Holds the roll motor of a drone's camera gimbal in the open nose. Datum: the roll axis, and the carrier's face F behind the housing.

- Carrier: flat on F, two Ø2.4 holes at ±9, 20 mm below the axis. Its wall ends 24 below, and its opening is 29.8 wide.
- Motor: Ø26.2, with a Ø23 base whose face is 2.4 ahead of F. Three M1.6 threads at radius 8.8, one of them at the top. Its leads leave 8.8 below the axis, the camera's lead on the axis.
- The turning yoke begins 11.2 ahead of F. Its lug, 20° wide, radius 14.5, points down and reaches back to 8.4. Stop it beyond 35° each way.
- Circuit board: two Ø1.8 holes at ±13, level with the axis, its face 3 behind F.
- The nose recess is 39 wide, and the arch over it is 18 above the axis; the gimbal sways by 1.
- 10 g landings: 0.63 N m.
- Rain blows in; 1,500 a year.

The motor needs a cup and the carrier a foot, so I mould both as one piece in PA6-GF30. The cup is 33 mm across with a 1.6 mm wall, which leaves 3 mm a side in the recess and 1.5 mm under the arch for the sway. A recess 0.8 deep in its floor centres the motor's base. Counterbores leave 1.2 mm under the three screw heads.

Two shoulders inside the cup meet the yoke's lug at 38°, past the working range, and give the axis a place to find its zero.

The foot is 29 wide and reaches 25 below the axis. In a hard landing it levers on the carrier's lower edge, 4 mm under the screws: 0.63 N m / 4 mm / 2 = about 80 N each. The screws bite into deep bosses. Round these the foot is cored from behind to 1.5 mm walls, so it doesn't sink in the mould.

Two slots drain the foot. Two posts behind carry the circuit board.

The part in CadQuery (millimetres):

```python
"""Roll housing. The roll axis runs along y at x = 0, z = 38, and the carrier's face F is at y = -61.4; ahead is -y, up is +z."""

import math
import cadquery as cq

GIMBAL_Z = 38
DRAFT = 1
TAP_PILOT = 1.75
SMALL_PILOT = 1.25
SMALL_CLEAR = 1.8
GM_LENGTH = 13
GM_D = 26.2
GM_BASE = (23, 2.5)
GM_BASE_R = 8.8
ROLL_STOP, ROLL_LUG, PILOT = 38, (20, 14.5, 2.8), 0.8  # the lug in the roll housing: degrees wide, outer radius, length; depth of the motors' pilots
DISC_FLOOR = -76.8
ROLL_BASE_Y, HOUSING_R, HOUSING_Y, FOOT_X, FOOT_Z = DISC_FLOOR + GM_LENGTH, 16.5, (-72, -61.4), 14.5, 13
HOUSING_SCREWS = [(9, 18), (-9, 18)]
GIMBAL_BOARD_Y = -58.4
GIMBAL_SCREWS = [(sx * 13, GIMBAL_Z) for sx in (1, -1)]


def lean(depth, draft=DRAFT):
    return abs(depth) * math.tan(math.radians(draft))


def post(d, y0, y1, at=(0, GIMBAL_Z), draft=DRAFT):
    """A round post along y, d across at y0, that narrows toward y1 by its draft."""
    return cq.Workplane(
        obj=cq.Solid.makeCone(
            d / 2,
            d / 2 - lean(y1 - y0, draft),
            abs(y1 - y0),
            cq.Vector(at[0], y0, at[1]),
            cq.Vector(0, y1 - y0, 0),
        )
    )


def slab(w, height, y0, y1, z, r):
    """A rounded rectangle carried from y0 to y1; it narrows toward y1 by its draft."""
    step = lean(y1 - y0)
    base = cq.Sketch().rect(w, height).vertices().fillet(r)
    end = cq.Sketch().rect(w - 2 * step, height - 2 * step).vertices().fillet(r - step)
    return (
        cq.Workplane("XZ", origin=(0, y0, z))
        .placeSketch(base, end.moved(cq.Location(cq.Vector(0, 0, y0 - y1))))
        .loft(ruled=True)
    )


def polar(r, angles):
    return [(r * math.cos(math.radians(a)), r * math.sin(math.radians(a))) for a in angles]


GM_BASE_HOLES = polar(GM_BASE_R, (90, 210, 330))
GM_LEAD = (0, -GM_BASE_R)
ROLL_MOTOR = cq.Workplane("XZ", origin=(0, ROLL_BASE_Y, GIMBAL_Z))


def motor_holes(spots, d, z0, z1):
    return ROLL_MOTOR.workplane(offset=z0).pushPoints(spots).circle(d / 2).extrude(z1 - z0)


def foot_slots():
    """Two slots drain the roll housing's foot."""
    return (
        cq.Workplane("XY", origin=(0, sum(HOUSING_Y) / 2, FOOT_Z - 1))
        .pushPoints([(7.3, 0), (-7.3, 0)])
        .rect(4.4, 1.4)
        .extrude(2.8)
        .edges("|Z")
        .fillet(0.4)
    )


front, back = HOUSING_Y
body = post(2 * HOUSING_R, front, back).union(slab(2 * FOOT_X, 14, front, back, FOOT_Z + 7, 2))
body = body.cut(post(2 * HOUSING_R - 3.2, front - 1, ROLL_BASE_Y - PILOT).faces(">Y").edges().fillet(0.8))
body = body.cut(motor_holes([(0, 0)], GM_BASE[0] + 0.1, 0, 2))

# two shoulders stop the yoke's lug, and the roll axis finds its zero on them
spread = 2 * lean(ROLL_BASE_Y - front, 0.55)
for s in (1, -1):
    shoulder = (
        cq.Workplane("XZ", origin=(-s * 0.8, front, GIMBAL_Z - GM_D / 2 - 1.5))
        .rect(1.6, 2)
        .workplane(offset=front - ROLL_BASE_Y)
        .rect(1.6 + spread, 2 + spread)
        .loft(ruled=True)
        .rotate((0, 0, GIMBAL_Z), (0, 1, GIMBAL_Z), s * (ROLL_STOP + ROLL_LUG[0] / 2))
    )
    body = body.union(shoulder)

# the foot is cored from behind, round two screw bosses
pocket = slab(2 * FOOT_X - 3, 10.6, back + 1, front + 1.6, FOOT_Z + 6.8, 1).faces("<Y").edges().fillet(0.7)
pocket = pocket.cut(post(2 * HOUSING_R, front, back + 2))
for screw in HOUSING_SCREWS:
    pocket = pocket.cut(post(4.6, back + 2, front, screw, -DRAFT))
body = body.cut(pocket)
body = body.cut(
    cq.Workplane("XZ", origin=(0, back + 1, 0)).pushPoints(HOUSING_SCREWS).circle(TAP_PILOT / 2).extrude(9)
)
body = body.cut(foot_slots())

# the curved rib on its face
outer = polar(20.5 + 0.8, (245, 270, 295))
inner = polar(20.5 - 0.8, (295, 270, 245))
rib = (
    cq.Workplane("XZ", origin=(0, front, GIMBAL_Z))
    .moveTo(*outer[0])
    .threePointArc(outer[1], outer[2])
    .tangentArcPoint(inner[0], relative=False)
    .threePointArc(inner[1], inner[2])
    .tangentArcPoint(outer[0], relative=False)
    .close()
    .extrude(0.4)
)
body = body.union(rib)

for screw in GIMBAL_SCREWS:
    body = body.union(post(3.6, GIMBAL_BOARD_Y, back - 0.5, screw, -DRAFT))
body = body.cut(
    cq.Workplane("XZ", origin=(0, GIMBAL_BOARD_Y + 1, 0)).pushPoints(GIMBAL_SCREWS).circle(SMALL_PILOT / 2).extrude(5.5)
)

body = body.cut(motor_holes(GM_BASE_HOLES, SMALL_CLEAR, 1, -4)).cut(motor_holes(GM_BASE_HOLES, 3.5, -1.2, -4))
body = body.cut(motor_holes([(0, 0)], 6, 1, -4)).cut(motor_holes([GM_LEAD], 3, 1, -4))

result = body
```
